- Turns an outdoor tap switch by hand through ±36°, shows the tap, and holds a lock screw and a stop pin.
- Datum: shaft axis, z = 0 on the fixed 36 mm neck on which the handle rests.
- Shaft end: 12 mm thick, up to z = 37, with a 4 mm cross pin at z = 26.
- Dial top at z = −9.5, with lock holes on a 45 mm radius and two 8 mm stop pins on 36 mm, rising to z = −1.5.
- An 8 mm striker pin at 34 mm radius must reach down to z = −8.
- Lock screw: M10 with 20 mm of thread, then an 8 mm shank.
- Nothing may pass 66 mm from the axis.
- Abuse: 10 N·m against a stop or the lock.
- 1,500 a year.

A gloved hand needs a tall bar, and the same bar can carry screw and pin in line with the pointer. I cast it in A356 in a gravity die. The bar is 38 mm high and 22 mm wide at its root, reaches 62 mm from the axis, and leans in 2° for draft.

It stands on a hub 44 mm across and 11 mm high. The hub rests on the neck and lifts the bar 12.5 mm over the stop pins, so only the striker meets them.

The shaft bore is blind, 39 mm deep, with 10 mm of metal over it to keep rain out. The M10 thread runs 23 mm down at 45 mm radius, with an 8.5 mm hole below for the shank.

At 10 N·m the stop pushes on the striker with about 297 N. Held 11 mm deep, the pin presses the casting with some 43 MPa at the hole's edge. Hub face, hub rim and holes are machined, as the rim has no draft; the grip stays as cast.

The model, in FreeCAD:

```python
"""Tap handle."""

import math

import FreeCAD as App
import Part
from FreeCAD import Vector

COVER_Z = 710
COVER_T = 5
DECK = COVER_Z + COVER_T
CAST_DRAFT = 2
HANDLE_Z, HUB_D, HUB_H, HANDLE_L, HANDLE_W, HANDLE_H = DECK + 18, 44, 11, 62, 22, 38
HANDLE_TOP = HANDLE_Z + HUB_H + HANDLE_H
LOCK_R = 45
LOCK_M = 10
LOCK_PITCH = 1.5
LOCK_TAPPED_L = 23
STOP_D = 8
STRIKER_R = 34
STRIKER_IN = 11
SHAFT_TOP = HANDLE_TOP - 12
SHAFT_END_D = 12
HANDLE_BORE_L = SHAFT_TOP + 2 - HANDLE_Z
CROSS_PIN_D = 4
HANDLE_PIN_Z = SHAFT_TOP - 11


def outline(*corners, z=0):
    """A closed outline of square corners (u, v, radius) at height z."""
    points = [Vector(u, v, z) for u, v, radius in corners]
    edges = []
    last = None
    first = None
    for i, (u, v, radius) in enumerate(corners):
        corner = points[i]
        back = (points[i - 1] - corner).normalize()
        ahead = (points[(i + 1) % len(points)] - corner).normalize()
        start = corner + back * radius
        middle = corner + (back + ahead) * (radius * (1 - math.sqrt(0.5)))
        end = corner + ahead * radius
        if last is None:
            first = start
        else:
            edges.append(Part.LineSegment(last, start).toShape())
        edges.append(Part.Arc(start, middle, end).toShape())
        last = end
    edges.append(Part.LineSegment(last, first).toShape())
    return Part.Wire(edges)


def handle_grip():
    """Stays as cast: it leans away from the parting on the hub's top, and is blended into the hub."""
    hub, half, blend = HUB_D / 2, HANDLE_W / 2, 2.5
    top = HUB_H + HANDLE_H
    lean = HANDLE_H * math.tan(math.radians(CAST_DRAFT))
    sections = []
    for z, d in ((HUB_H, 0), (top, lean)):
        sections.append(outline(
            (-half + d, -HANDLE_L + d, 4 - d),
            (half - d, -HANDLE_L + d, 4 - d),
            (half - d, hub - 4 - d, 6 - d),
            (-half + d, hub - 4 - d, 6 - d),
            z=z,
        ))
    bar = Part.makeLoft(sections, True, True)
    bar = bar.makeFillet(1.5, [e for e in bar.Edges if abs(e.CenterOfMass.z - top) < 0.01])

    part = Part.makeCylinder(2 * HANDLE_L, HUB_H).fuse(bar).removeSplitter()
    foot = [e for e in part.Edges if abs(e.CenterOfMass.z - HUB_H) < 0.01 and e.Length < 2 * HANDLE_L]
    part = part.makeFillet(blend, foot)
    part = part.common(Part.makeCone(hub, hub - blend, blend, Vector(0, 0, HUB_H)))
    return part.fuse(bar).removeSplitter()


part = Part.makeCylinder(HUB_D / 2, HUB_H).fuse(handle_grip()).removeSplitter()
part = part.cut(Part.makeCylinder(SHAFT_END_D / 2, HANDLE_BORE_L))

lock = Vector(0, -LOCK_R, HUB_H + HANDLE_H)
down = Vector(0, 0, -1)
part = part.cut(Part.makeCylinder(LOCK_M / 2, LOCK_TAPPED_L, lock, down))
part = part.cut(Part.makeCylinder((LOCK_M - LOCK_PITCH) / 2, HUB_H + HANDLE_H, lock, down))

# for the pin that meets the dial's stops
part = part.cut(Part.makeCylinder(STOP_D / 2, STRIKER_IN + 1, Vector(0, -STRIKER_R, HUB_H)))

part = part.cut(Part.makeCylinder(CROSS_PIN_D / 2, HUB_D, Vector(-HUB_D / 2, 0, HANDLE_PIN_Z - HANDLE_Z), Vector(1, 0, 0)))

result = part.removeSplitter()
Part.show(result)
```
